People should see from across a room whether a valve is open. We need the knob that turns with its shaft and carries two bright snap-in marks, on opposite sides. Heights are from the actuator's top face. The shaft is 14 mm in diameter and ends at 20 mm, with flats 10 mm apart over its last 10 mm and an M6 thread for one screw with a 12 mm head. With the valve open the flats lie along the pipe, and the two marks must stand in line with it; with the valve shut, both stand across. A 24 mm thrust ring and a circlip surround its foot up to 3 mm, and should be covered. Each mark is 6 mm wide and wraps over the knob's top edge, 1.2 mm deep, from 11.5 to 24 mm high; its leg goes down through the top at 9.3 to 11.5 mm from the axis and hooks outward under an edge at 13 mm. Outdoors, -10 to 70 °C; 10,000 a year.

A hollow cap covers the shaft's foot and gives the marks a broad dark ground, so I mould it in black ABS. Sunlight makes plain ABS brittle, so it must be a grade stabilised against UV with carbon black. The cap is 40.8 mm across and reaches from 1 to 24 mm high, with 2.5 mm walls and 2 degrees of draft so that it leaves the mould.

A hub inside reaches 7 mm down over the shaft's flats, with 0.15 mm of play a side at its mouth, narrowing upward with the draft. The screw sits in a 13 mm seat and clamps a 3 mm web onto the shaft's end.

Each mark gets a slot over the rim, 0.1 mm wider a side, with an opening through the top for its leg. Just outside the leg a 1.5 mm rib hangs from the top to 13 mm high, and the leg's hook catches under it. The rib moulds in the same direction as the rest, so the catch needs no side slide.

Ten shallow flutes fill the rim between the marks and give grip.

The part in CadQuery (millimetres):

```python
"""Indicator. z = 0 is the middle of the actuator's body, 41.5 mm under its top face; the pinion is the shaft, and the inserts are the marks."""

import math
import cadquery as cq

BODY_H = 83
CAP_HOLE = 6.6
PLAY = 0.15
PINION_Z = (0.5 - BODY_H / 2, BODY_H / 2 + 20)  # stands 20 high, 10 across flats, with a 4 mm slot and M6: VDI/VDE 3845
SHAFT_D = 14
SHAFT_AF = 10
KNOB_Z, KNOB_R, KNOB_DRAFT, KNOB_WALL, KNOB_BEVEL = (42.5, 65.5), 20.4, 2, 2.5, (3, 1.5)
KNOB_HUB_R, KNOB_HUB_H, SCREW_SEAT_D, SCREW_SEAT_Z = 8.8, 7, 13, 64.5
FLUTES, FLUTE_R, FLUTE_DEEP = 12, 6, 0.8
INSERT_W, INSERT_Z, INSERT_PROUD = 6, 53, 0.1
INSERT_IN = 9.3
INSERT_SUNK = 1.2
INSERT_LEG = 2.2
INSERT_PLAY = 0.1
CATCH_Z, CATCH_T, CATCH_DRAFT = 54.5, 1.5, 0.7  # a rib under the indicator's top; the insert's leg lies along it and hooks outward under it


def tan(degrees):
    return math.tan(math.radians(degrees))


def knob_skin(out):
    """The indicator's flank, bevel and top (radius, z) from the inserts' lower end up, moved out by so much."""
    top = KNOB_Z[1] + out
    radius = lambda z: KNOB_R + out - (z - KNOB_Z[0]) * tan(KNOB_DRAFT)
    knee = top - KNOB_BEVEL[1]
    return [(radius(INSERT_Z), INSERT_Z), (radius(knee), knee), (radius(knee) - KNOB_BEVEL[0], top)]


def hook(out, wide, leg):
    """An insert's shape: it lies over the indicator's edge, with a leg through its top."""
    top, floor = KNOB_Z[1] + out, KNOB_Z[1] - INSERT_SUNK
    half = lambda z: wide / 2 - (KNOB_Z[1] - z) * tan(1)
    side = [*knob_skin(out), (INSERT_IN, top), *leg, (leg[-1][0], floor), *knob_skin(-INSERT_SUNK)[::-1]]
    front = [(half(KNOB_Z[0]), KNOB_Z[0]), (half(top), top), (-half(top), top), (-half(KNOB_Z[0]), KNOB_Z[0])]
    return (
        cq.Workplane("XZ").polyline(side).close().extrude(wide, both=True)
        .intersect(cq.Workplane("YZ").polyline(front).close().extrude(2 * KNOB_R, both=True))
    )


foot, top = KNOB_Z
inner, under, hub_z = KNOB_R - KNOB_WALL, top - KNOB_WALL, PINION_Z[1] - KNOB_HUB_H
wall = INSERT_IN + INSERT_LEG + INSERT_PLAY / 2

catch = (
    cq.Workplane("YX", origin=(wall + CATCH_T / 2, 0, under))
    .rect(INSERT_W, CATCH_T)
    .extrude(under - CATCH_Z, taper=CATCH_DRAFT)
)

hub_root = (KNOB_HUB_R + (under - hub_z) * tan(KNOB_DRAFT), under)
rim_root = (inner - (under - foot) * tan(KNOB_DRAFT), under)
profile = [
    (inner, foot), (KNOB_R, foot), *knob_skin(0)[1:], (SCREW_SEAT_D / 2, top), (SCREW_SEAT_D / 2, SCREW_SEAT_Z),
    (CAP_HOLE / 2, SCREW_SEAT_Z), (CAP_HOLE / 2, hub_z), (KNOB_HUB_R, hub_z), hub_root, rim_root,
]
section = (
    cq.Sketch()
    .polygon([*profile, profile[0]])
    .vertices(cq.selectors.NearestToPointSelector((*hub_root, 0))).fillet(0.6)
    .reset()
    .vertices(cq.selectors.NearestToPointSelector((*rim_root, 0))).fillet(2.5)
    .reset()
)
knob = cq.Workplane("XZ").placeSketch(section).revolve(360, (0, 0, 0), (0, 1, 0))

# socket for the pinion's flats
socket_r, socket_y = SHAFT_D / 2 + PLAY, SHAFT_AF / 2 + PLAY
socket_x = math.sqrt(socket_r**2 - socket_y**2)
socket = (
    cq.Workplane("XY", origin=(0, 0, hub_z))
    .moveTo(-socket_x, -socket_y)
    .lineTo(socket_x, -socket_y)
    .threePointArc((socket_r, 0), (socket_x, socket_y))
    .lineTo(-socket_x, socket_y)
    .threePointArc((-socket_r, 0), (-socket_x, -socket_y))
    .close()
    .extrude(KNOB_HUB_H, taper=0.7)
)
knob = knob.cut(socket)

flute = (
    cq.Workplane("XY")
    .cylinder(3 * (top - foot), FLUTE_R)
    .rotate((0, 0, 0), (0, 1, 0), -KNOB_DRAFT)
    .translate((KNOB_R - FLUTE_DEEP + FLUTE_R, 0, foot))
)
pocket = hook(2 * INSERT_PROUD, INSERT_W + 2 * INSERT_PLAY, [(INSERT_IN, under - 1), (wall, under - 1)])
for k in range(FLUTES):
    turn = (0, 0, 0), (0, 0, 1), 360 * k / FLUTES
    if k % (FLUTES // 2):
        knob = knob.cut(flute.rotate(*turn))
    else:
        knob = knob.union(catch.rotate(*turn)).cut(pocket.rotate(*turn))

result = knob
```
